- A marker that names the circuit on the lid of a marine fuse holder.
- It goes into a recess in clear polycarbonate, 53 x 13.2 mm and 0.4 mm deep, with 0.5 mm corner radii. Datum: the recess's centre and floor.
- It must stay below the lid's surface, so that hands and tools do not catch its edge.
- The installer places it by hand, without a jig.
- No load; humid, salty air at up to 50 °C.
- 20,000 a year.

Humid air rules out paper, so the label is self-adhesive polyester. It has a plain outline that a steel-rule die cuts from tape, a cheap tool for a flat part.

At 51 x 12 mm it leaves 1 mm at each end of the recess and 0.6 mm at each side, enough to place it by eye. At 0.2 mm thick it lies 0.2 mm below the lid's surface. The corners have the recess's 0.5 mm radius, which also leaves no sharp point to start peeling.

The part in CadQuery (millimetres):

```python
"""Label."""

import cadquery as cq

EDGE_R = 0.5
LABEL_L, LABEL_W, LABEL_T = 51, 12, 0.2

result = (
    cq.Workplane("XY")
    .rect(LABEL_L, LABEL_W)
    .extrude(LABEL_T)
    .edges("|Z")
    .fillet(EDGE_R)
)
```
